The rear axle of a small field vehicle rocks on a lengthwise pin. This part holds the pin's rear end in the vehicle's welded aluminium tub. Heights are from the pin's axis, widths from the tub's centreline.

- Pin: 25 mm, carried at the centre. Its bore must line up with a second support about 0.2 m ahead.
- Tub sides: inner faces at 146 mm each way. They exist only from 14 mm up; below that the wheel arches are open.
- Bars along the top of both sides have their undersides at 69 mm.
- An 8 mm stiffening web meets the rear face on the centreline, from 18 to 69 mm.
- Cables up to 7.5 mm thick pass through 35 to 40 mm up: at 22 and 91 mm on the left, and at 36, 58 and 91 mm on the right.
- Load: 2.3 kN across the pin in ruts, 0.67 kN along it.
- 30 a year.

The load goes from one central pin to two side walls, so the part is a flat plate across the tub. It is laser-cut from 10 mm 5052, which welds to the tub. On a 25 mm pin, 2.3 kN presses with 2,300 / (25 x 10) = 9 MPa.

The upper band is 292 mm wide and 55 mm high. It fills the height between the arches and the top bars and gives a long weld at each end. A rounded lobe hangs from it round the pin, with 15.5 mm of metal under the finished bore.

Two rounded openings on each side, 28 mm high, let the cables through. Between the inner pair a 28 mm strip stays solid, where the web is welded on and takes the push along the pin.

The 25 mm bore is bored out and reamed in line with the front support after welding, because welding moves the plate. The laser cuts it at 23 mm, as the program draws it, so that a shift of up to 1 mm still cleans up; cut at its finished size, it would leave nothing to ream.

The part in build123d (millimetres):

```python
"""Rear hanger.

x forward from the plate's rear face, y to the left from the tub's centreline, z up from the ground.
The pin's axis, from which the brief gives heights, is at z = 278.
"""

from functools import cache
from build123d import *

TUB_Y = 150
SIDE_T = 4
INNER_Y = TUB_Y - SIDE_T
TOP_Z = 367
ARCH_Z = 292
BAR = 20
BAR_Z = TOP_Z - BAR
GLAND_Z = 318
PIVOT_Z = 278
PIVOT_D = 25
REAM_STOCK = 2  # left in the bore, which is reamed to PIVOT_D after welding
HANGER_T = 10
SIDES = (-1, 1)
CUT = Mode.SUBTRACT


def across(x):
    """Upright across the machine: sketches in y and z, normal forward."""
    return Plane.YZ.offset(x)


def outline(points):
    """A face through corners (u, v), or (u, v, radius) where they are rounded."""
    face = Face(Wire.make_polygon([p[:2] for p in points]))
    for p in points:
        if len(p) > 2 and p[2]:
            face = face.fillet_2d(p[2], [face.vertices().sort_by_distance(p[:2])[0]])
    return face


def rectangle(u0, u1, v0, v1, r=0):
    return [(u0, v0, r), (u1, v0, r), (u1, v1, r), (u0, v1, r)]


def prism(plane, points, depth, mode=Mode.ADD):
    """Extrudes an outline along the plane's normal."""
    extrude(plane * outline(points), depth, dir=plane.z_dir, mode=mode)


def rods(plane, centres, d, depth, mode=Mode.ADD):
    """Extrudes circles along the plane's normal."""
    extrude([plane * Pos(*c) * Face(Wire.make_circle(d / 2)) for c in centres], depth, dir=plane.z_dir, mode=mode)


def holes(plane, centres, d, depth):
    rods(plane, centres, d, depth, CUT)


@cache
def make_rear_hanger():
    half = [(28, PIVOT_Z - 28, 24), (62, ARCH_Z, 20), (INNER_Y, ARCH_Z), (INNER_Y, BAR_Z)]
    with BuildPart() as hanger:
        prism(across(0), [(-p[0], *p[1:]) for p in half[::-1]] + half, HANGER_T)
        for s in SIDES:
            for y0, y1 in ((14, 68), (78, 114)):  # cable ways
                prism(across(0), rectangle(s * y0, s * y1, GLAND_Z - 14, GLAND_Z + 14, 12), HANGER_T, CUT)
        holes(across(0), [(0, PIVOT_Z)], PIVOT_D - REAM_STOCK, HANGER_T)
    return hanger.part


result = make_rear_hanger()
```
